This sleeve joins the knob of a hand pump to its piston rod and ends each upstroke on a stop, after 10 to 50 mm, at 41 settings 1 mm apart.

The stop turns with a dial, counterclockwise from 0° (50 mm) in 7.5° steps. It spans radii 15.3 to 21.6 mm and is 2.2 mm wide, its middle 0.8 mm clockwise of each setting.

Heights from the stop's underside, plunger down:
- Housing bore: 44.1 mm from -105.5, widening upward. A 2.4 mm key at 0° and 4 mm ribs at 180° and 330° reach in to 20 mm radius, up to -46 (at 330° up to +18).
- Inside: a 26.3 mm nut up to -97, a 16.1 mm glass cylinder up to -49.
- Dial's hole: 29.7 mm, at +41.
- M6 rod: threaded from +34.5 to +56.5. Its lock nut needs a socket key 15 mm across.
- Knob: internal M28 × 1, 9 mm long, seated at +54.

A hand pulls or pushes with 100 N; a pull must not turn the dial. Steam at 121 °C. 10,000 a year.

A ramp rising 40 mm in 300° climbs at about 24° at 17 mm radius. Plastic with a friction of 0.3 holds only to 17°, so a pull would turn the dial. I use 41 flat treads, 1 mm and 7.5° apart.

With the key centred, the stop covers at least 1.4 × 3.7 mm of a tread, so 100 N gives about 19 MPa. Glass-filled PP carries that and gives less than plain PP, which keeps the dose true. Treads are 3 mm thick on 2 mm walls, except the highest, which tops a solid wall.

The part is injection moulded. The treads face the draw, and the outside tapers 1 in 100. Two jaws form the M28 thread, and an unscrewing pin forms the M6.

The 43.8 mm foot has slots with 0.2 mm play on each side of the key, which keeps the treads in line with the stop.

The rod screws into a 12 mm hub in the sleeve itself, so the knob's thread cannot shift the dose. A 22.6 mm well above it admits the socket. Its corners are rounded 1 mm, where floor meets wall and hub.

The part in FreeCAD (millimetres):

```python
"""Stepped sleeve. Here z = 0 is the foot's underside, 100 mm below the stop's underside with the plunger down, and the key's 0° lies at 120°.
SLEEVE_Z, STOP_Z and WELL_Z are heights in the whole pump, where the stop's underside is at 188."""

from math import cos, radians, sin, tan

import FreeCAD as App
import Part
from FreeCAD import Vector

DRAFT, SLOPE = 0.57, 0.01  # of deep walls, in degrees and as 1 in 100
WALL = 2
PLAY = 0.2
GATE_FLAT = 0.6
STROKE = 50
ROD_D = 6
HOUSING_R = 25.5
GUIDES = (90, 300)
GUIDE_W = 4
KEY_W = 2.4
GUIDE_R = 20
STEPS, STEP_ANGLE, STEP_RISE = 41, 7.5, 1
SLEEVE_Z, SLEEVE_H, SLEEVE_R, FOOT_R, FOOT_H = 88, 154, GUIDE_R - PLAY, 21.9, 3
KNOB_THREAD = 28
KNOB_THREAD_H = 9
STOP_Z = 188
WELL_R, WELL_Z, WELL_FLOOR, HUB_R, HUB_H = 11.3, 236.5, 2.5, 5.5, 12  # the sleeve itself carries the rod: the knob has no part in the dose
DIAL_TURN = (STEPS - 1) * STEP_ANGLE
STOP_ANGLE = GUIDES[0] + (360 - DIAL_TURN) / 2
AXIS = Vector(0, 0, 1)


def polar(r, angle, z=0):
    return Vector(r * cos(radians(angle)), r * sin(radians(angle)), z)


def outline(points):
    """A closed outline."""
    return Part.Face(Part.makePolygon(points + points[:1]))


def sector(r0, r1, start, end, z=0):
    return outline([polar(r0, start, z), polar(r1, start, z), polar(r1, end, z), polar(r0, end, z)])


def stair(inset, drop, treads, top):
    """The sleeve's body less inset: a wide cone that ends in a staircase, and a slim one that runs on to the top."""
    low, slim = STOP_Z - STROKE - SLEEVE_Z - drop, KNOB_THREAD / 2 + SLOPE * (SLEEVE_H - KNOB_THREAD_H) - inset
    first, rise = STOP_ANGLE - STEP_ANGLE / 2, (treads - 1) * STEP_RISE
    form = Part.makeCone(SLEEVE_R - inset, SLEEVE_R - inset - (low + rise) * SLOPE, low + rise)
    for k in range(treads - 1):
        start = first + (k * STEP_ANGLE if k else treads * STEP_ANGLE - 360)
        end = first + (k + 1) * STEP_ANGLE
        path = Vector(0, 0, STROKE)
        if k == 0:
            # leaning the widest cut towards the axis gives both its side walls their draft
            lean = STROKE * tan(radians(DRAFT)) / sin(radians((end - start) / 2))
            path = path - polar(lean, (start + end) / 2)
        form = form.cut(sector(WELL_R, HOUSING_R, start, end, low + k * STEP_RISE).extrude(path))
    return form.fuse(Part.makeCone(slim, slim - top * SLOPE, top)).removeSplitter()


well, wall = WELL_Z - SLEEVE_Z, KNOB_THREAD / 2 - 1
sleeve = stair(0, 0, STEPS, SLEEVE_H - KNOB_THREAD_H)
thread = Part.makeCylinder(KNOB_THREAD / 2, KNOB_THREAD_H, Vector(0, 0, SLEEVE_H - KNOB_THREAD_H))
foot = Part.makeCylinder(FOOT_R, FOOT_H)
sleeve = sleeve.fuse(thread).fuse(foot).removeSplitter()
for angle, width in zip((*GUIDES, STOP_ANGLE), (GUIDE_W, GUIDE_W, KEY_W)):
    notch = Part.makeBox(2 * (FOOT_R - GUIDE_R + PLAY), width + 2 * PLAY, FOOT_H, Vector(GUIDE_R - PLAY, -width / 2 - PLAY, 0))
    sleeve = sleeve.cut(notch.rotated(Vector(0, 0, 0), AXIS, angle))
sleeve = sleeve.cut(stair(WALL, 3, STEPS - 1, SLEEVE_H)).removeSplitter()

profile = outline([Vector(r, 0, z) for r, z in [
    (ROD_D / 2, well - HUB_H), (HUB_R - 0.2, well - HUB_H), (HUB_R, well - WELL_FLOOR), (wall, well - WELL_FLOOR),
    (wall, SLEEVE_H), (WELL_R + 0.1, SLEEVE_H), (WELL_R, well), (ROD_D / 2, well)]])
sleeve = sleeve.fuse(profile.revolve(Vector(0, 0, 0), AXIS, 360)).removeSplitter()

corners = [edge for edge in sleeve.Edges
           if isinstance(edge.Curve, Part.Circle)
           and well - WELL_FLOOR - PLAY < edge.CenterOfMass.z < well + PLAY
           and edge.Curve.Radius > HUB_R - PLAY]
sleeve = sleeve.makeFillet(WALL / 2, corners)  # where the well's floor meets wall and hub
sleeve = sleeve.cut(Part.makeBox(2 * GATE_FLAT, 2 * FOOT_R, FOOT_H, Vector(FOOT_R - GATE_FLAT, -FOOT_R, 0)))

result = sleeve
Part.show(result)
```
